The rolling forearm of a 7 kg robot, with cables inside.

- Datum: the roll axis, and the gear's output face at x = 0; y is up.
- Rear: the output is 76 mm across and stands 5 mm out of a fixed 90 mm case. It has twelve M4 threads on a 57 mm circle and a 4 mm dowel at 15° on it. The fixed elbow ends at x = −7. A cable tube with a 40 mm head, x = 2 to 10, is held here.
- Front: the wrist's rear face is at x = 345, with M5 threads at y = ±36, z = ±42 and 6 mm dowels at y = ±40.
- The cables must be reachable from below near x = 150, behind a 196 × 70 mm plate with M4 screws on 180 × 54 mm.
- A jig with two 6 mm pins finds the roll's zero again. It spans the seam on the +z side, where the elbow has its hole at x = −27, y = 13.
- Peak loads at the rear: 200 N m of bending, 63 N m of torsion.
- Changes to the shape are likely.
- 30 a year.

A closed box carries bending and torsion with little weight, and a core makes its hollow. At 30 a year, with changes likely, that means sand-cast A356, heat-treated to T6, with both ends milled.

The outside tapers from about 135 to 92 mm high. Walls of 6.5 to 9 mm, thicker only toward the front end and down to about 5 mm under the hatch plate, suit the foundry; at the hatch the peak bending gives only about 2 N/mm², so stiffness comes along with them.

The rear wall is 10.5 mm thick, bored for the 76 mm output and the tube's head. Its M4 screws go in from the front, through the hollow. A 92 mm recess clears the fixed case, and the rear end keeps 1 mm from the elbow.

In front, four milled scallops leave a 12 mm wall, so the M5 heads stay inside the outline. Between scallop and hollow the wall is only about 4 mm at its thinnest. The hatch window is 110 × 44 mm, which leaves a broad frame round it for the threads.

The model, in CadQuery:

```python
"""Forearm. X runs along the roll axis, J4, and Y is up; the brief's x = 0 is J4_FACE, at X = 283."""

import math
import cadquery as cq

PITCH = {3: 0.5, 4: 0.7, 5: 0.8, 6: 1, 8: 1.25, 10: 1.5, 12: 1.75, 16: 2}  # ISO 261, coarse
TAP_DRILL = {3: 2.5, 4: 3.3, 5: 4.2, 6: 5, 8: 6.8, 10: 8.5, 12: 10.2}
CLEARANCE = {3: 3.4, 4: 4.5, 5: 5.5, 6: 6.6, 8: 9, 10: 11, 12: 14, 16: 18}
LEAD_IN = 0.5
EDGE_BREAK = 0.5
DRAFT = 1.2
STOCK = 3  # on cast faces that are machined
ORIGIN_PIN = 6  # each pin of the jig that finds the roll's zero again


def polar(radius, angle):
    return radius * math.cos(math.radians(angle)), radius * math.sin(math.radians(angle))


J4_BODY = 90
J4_OUTPUT, J4_OUTPUT_Z, J4_NOSE_Z = 76, 21, 16
J4_OUTPUT_CIRCLE = 57
J4_DOWEL = (4, polar(J4_OUTPUT_CIRCLE / 2, 15))
BLOCK_FRONT = 276
BLOCK_HALF = 64
J4_SEAT = 262
J4_ORIGIN_Y = 13  # a jig with two pins spans the seam at J4 = 0
FOREARM_SPAN = (BLOCK_FRONT + 1, 628)
FOREARM_ROWS = [(FOREARM_SPAN[0] - 4, -67, 68, 63, 20), (452, -56, 57, 61, 18), (FOREARM_SPAN[1] + 4, -46, 46, 60, 14)]
FOREARM_ROOM = [(296, -59, 60, 56, 16), (400, -52, 53, 55, 18), (500, -45, 46, 52, 30), (560, -34, 34, 42, 33), (614, -34, 34, 42, 33)]
FOREARM_MOUTH = 67
J4_TUBE_HEAD = 40
J4_FACE, J4_SCREW_FACE = J4_SEAT + J4_OUTPUT_Z, 293.5
SCALLOP_SPAN, SCALLOP_FLOOR = (562, 616), 37
HATCH_TILT = math.radians(3.4)
HATCH_LIE = cq.Plane(
    origin=(432, -57, 0),
    xDir=(math.cos(HATCH_TILT), math.sin(HATCH_TILT), 0),
    normal=(math.sin(HATCH_TILT), -math.cos(HATCH_TILT), 0),
)
J4_RECESS = J4_SEAT + J4_NOSE_Z + 1
FAR = 1000


def limb(rows, ruled=False):
    """A loft through rows (station, low, high, half width, corner), drafted from its middle."""
    sections = []
    for station, low, high, half, corner in rows:
        swell = half * math.tan(math.radians(DRAFT))
        points = [(low, -half), (high, -half), (high + swell, 0), (high, half), (low, half), (low - swell, 0)]
        section = cq.Face.makeFromWires(cq.Wire.makePolygon([cq.Vector(*p) for p in points], close=True))
        section = section.fillet2D(corner, [v for v in section.Vertices() if abs(v.Y) > 1])
        sections.append(section.outerWire().moved(cq.Plane.named("YZ", (station, 0, 0)).location))
    return cq.Workplane(obj=cq.Solid.makeLoft(sections, ruled)).clean()


def face_off(body, level, side):
    """Takes away the stock beyond a machined end face."""
    beyond = cq.Plane(origin=(level, 0, 0), xDir=(0, 1, 0), normal=(side, 0, 0))
    return body.cut(cq.Workplane(beyond).rect(4 * FAR, 4 * FAR).extrude(FAR))


def blind_holes(places, d, depth, pilot, end):
    """Cutters for tapped or reamed holes, with the pilot hole that is drilled ahead."""
    profile = [(0, 0), (d / 2, 0), (d / 2, -depth), (pilot / 2, -depth), (pilot / 2, -end), (0, -end - 0.3 * pilot)]
    cutter = cq.Workplane("XZ").polyline(profile).close().revolve(360, (0, 0, 0), (0, 1, 0)).val()
    return places.eachpoint(lambda place: cutter.moved(place), True)


# skin, with drafted ends that leave stock to machine
half = BLOCK_HALF + 2
swell = half * math.tan(math.radians(DRAFT))
block = (
    cq.Workplane("XY", origin=(sum(FOREARM_SPAN) / 2, 0, 0))
    .rect(FOREARM_SPAN[1] - FOREARM_SPAN[0] + 4 + 2 * swell, 2 * FAR + 2 * swell)
    .extrude(half, taper=DRAFT)
    .mirror("XY", union=True)
)
skin = limb(FOREARM_ROWS).intersect(block)

# core
tube_core = (
    cq.Workplane("YZ", origin=(FOREARM_SPAN[0] - 40, 0, 0))
    .circle(J4_TUBE_HEAD / 2 - STOCK)
    .extrude(FOREARM_ROOM[1][0] - FOREARM_SPAN[0] + 40)
)
mouth = (
    cq.Workplane("YZ", origin=(FOREARM_ROOM[-1][0] - 10, 0, 0))
    .circle(FOREARM_MOUTH / 2)
    .extrude(FOREARM_SPAN[1] + 40 - FOREARM_ROOM[-1][0] + 10)
)
hatch_window = (
    cq.Workplane(HATCH_LIE)
    .placeSketch(cq.Sketch().push([(-25, 0)]).rect(110, 44).reset().vertices().fillet(10).reset())
    .extrude(-20)
)
hatch_seat = (
    cq.Workplane(HATCH_LIE)
    .placeSketch(cq.Sketch().rect(196 + 2 * 1.5, 70 + 2 * 1.5).vertices().fillet(8 + 1.5).reset())
    .extrude(20)
)
core = limb(FOREARM_ROOM, ruled=True).union(tube_core).union(mouth).union(hatch_window).union(hatch_seat)

arm = skin.cut(core)
arm = face_off(arm, FOREARM_SPAN[0], -1)
arm = face_off(arm, FOREARM_SPAN[1], 1)
for end_face in ("<X", ">X"):
    arm = arm.newObject(arm.faces(end_face).val().outerWire().Edges()).chamfer(EDGE_BREAK)

# scallops
scallops = (
    cq.Workplane("XY", origin=(sum(SCALLOP_SPAN) / 2, 0, SCALLOP_FLOOR))
    .pushPoints([(0, -43), (0, 43)])
    .box(SCALLOP_SPAN[1] - SCALLOP_SPAN[0], 34, 62 - SCALLOP_FLOOR, centered=(True, True, False))
    .edges("|Z")
    .fillet(5.5)
)
arm = arm.cut(scallops).cut(scallops.mirror("XY"))

# recess, pilot, tube and heads
recess, pilot, tube = J4_BODY / 2 + 1, J4_OUTPUT / 2, J4_TUBE_HEAD / 2
bore = (
    cq.Workplane("XY")
    .polyline([
        (FOREARM_SPAN[0], 0),
        (FOREARM_SPAN[0], recess + LEAD_IN),
        (FOREARM_SPAN[0] + LEAD_IN, recess),
        (J4_RECESS, recess),
        (J4_RECESS, pilot + LEAD_IN),
        (J4_RECESS + LEAD_IN, pilot),
        (J4_FACE, pilot),
        (J4_FACE, tube + LEAD_IN),
        (J4_FACE + LEAD_IN, tube),
        (J4_SCREW_FACE, tube),
        (J4_SCREW_FACE, 33),
        (J4_SCREW_FACE + 4, 33),
        (J4_SCREW_FACE + 4, 0),
    ])
    .close()
    .revolve(360, (0, 0, 0), (1, 0, 0))
)
arm = arm.cut(bore)

# J4 dowel and J4 origin
j4_dowel = cq.Workplane("ZY", origin=(J4_FACE, *J4_DOWEL[1])).pushPoints([(0, 0)])
arm = arm.cut(blind_holes(j4_dowel, J4_DOWEL[0], 7, J4_DOWEL[0] - 0.2, 8))
j4_origin = cq.Workplane("XY", origin=(J4_FACE + 5, J4_ORIGIN_Y, FOREARM_ROWS[0][3])).pushPoints([(0, 0)])
arm = arm.cut(blind_holes(j4_origin, ORIGIN_PIN, 7, ORIGIN_PIN - 0.2, 8))

# output
output = (
    cq.Workplane("YZ", origin=(J4_FACE, 0, 0))
    .polarArray(J4_OUTPUT_CIRCLE / 2, 0, 360, 12)
    .circle(CLEARANCE[4] / 2)
    .extrude(13)
)
arm = arm.cut(output)

# fork and its dowels
fork = (
    cq.Workplane("YZ", origin=(SCALLOP_SPAN[1], 0, 0))
    .rarray(72, 84, 2, 2)
    .circle(CLEARANCE[5] / 2)
    .extrude(FOREARM_SPAN[1] - SCALLOP_SPAN[1])
)
arm = arm.cut(fork)
fork_dowels = cq.Workplane("YZ", origin=(FOREARM_SPAN[1], 0, 0)).pushPoints([(-40, 0), (40, 0)])
arm = arm.cut(blind_holes(fork_dowels, 6, 9, 6 - 0.2, 10))

# hatch threads
hatch_threads = cq.Workplane(HATCH_LIE).rarray(180, 54, 2, 2)
arm = arm.cut(blind_holes(hatch_threads, 4, 8, TAP_DRILL[4], 8 + 2 * PITCH[4]))

result = arm
```
